The arm of a welding clamp swings on this part, between the two cheeks of a slotted steel body.

- Body: 32 mm thick overall, with a central slot of 20.15 mm. The near cheek has a 16 H7 hole and the far cheek a 14 H7 hole on the same axis.
- Arm: 20 mm thick, with a plain bush of 16 mm bore over its full width. It swings 62 degrees.
- Load: 4.8 kN across the axis, from the arm.
- Crank plates pass 1.15 mm outside both body faces, so nothing may stand proud.
- The arm has only 0.15 mm of side play. Fitting must not bend the cheeks onto it.
- The part must neither turn nor work loose. It goes in from the near side.
- 400 a year.

The two hole sizes allow a stepped pin that enters from the near side and stops with its shoulder against the far cheek's inner face. I turn it from C45, then induction-harden and grind the part under the bush.

The 14.04 mm tail is pressed into the far cheek, which can be backed on an anvil. The near cheek cannot, and a press fit would push it against the arm, so the head is 15.98 mm and only slides in. The journal between them is 15.96 mm.

Each cheek takes 2.4 kN. On the 14 mm tail that is about 16 MPa in shear.

The pin is exactly 32 mm long, flush with both faces and clear of the crank plates. A slot 2 mm wide and 1 mm deep crosses the head. After fitting, metal from the near cheek is punched into both its ends, which keeps the pin from turning or backing out.

The part in CadQuery (millimetres):

```python
"""Arm pin. Pressed into the far cheek up to its shoulder; its head slips into the near one, which so stays clear of the arm. Flush, because the crank plates sweep over it."""

import cadquery as cq

RUN = 0.04  # play of a journal, off the shaft
SLIP = 0.02  # play of a locating seat, off the shaft
PRESS = 0.04  # interference
GUIDE_PLAY = 0.15  # of the arm between the body's cheeks
LEAD = 0.5
BREAK = 0.3
JOURNAL = 16
ARM_T = 20
BODY_T = 32
SLOT_W = ARM_T + GUIDE_PLAY
ARM_PIN_HEAD, KEEPER_W, KEEPER_DEPTH = 16, 2, 1
ARM_PIN_TAIL = 14
CHEEK_T = (BODY_T - SLOT_W) / 2


def section(*points):
    """Half the section of a turned piece, from points (diameter, z)."""
    return cq.Workplane("XZ").polyline([(d / 2, z) for d, z in points]).close()


head, journal, tail = ARM_PIN_HEAD - SLIP, JOURNAL - RUN, ARM_PIN_TAIL + PRESS
pin = section((0, 0), (head - 2 * BREAK, 0), (head, -BREAK), (head, LEAD - CHEEK_T), (journal, LEAD - CHEEK_T),
              (journal, CHEEK_T + BREAK - BODY_T), (journal - 2 * BREAK, CHEEK_T - BODY_T), (tail, CHEEK_T - BODY_T),
              (tail, LEAD - BODY_T), (tail - 2 * LEAD, -BODY_T), (0, -BODY_T)).revolve(360, (0, 0, 0), (0, 1, 0))
keeper_slot = (
    cq.Workplane("XY")
    .workplane(offset=-KEEPER_DEPTH)
    .box(2 * head, KEEPER_W, KEEPER_DEPTH, centered=(True, True, False))
)

result = pin.cut(keeper_slot)
```
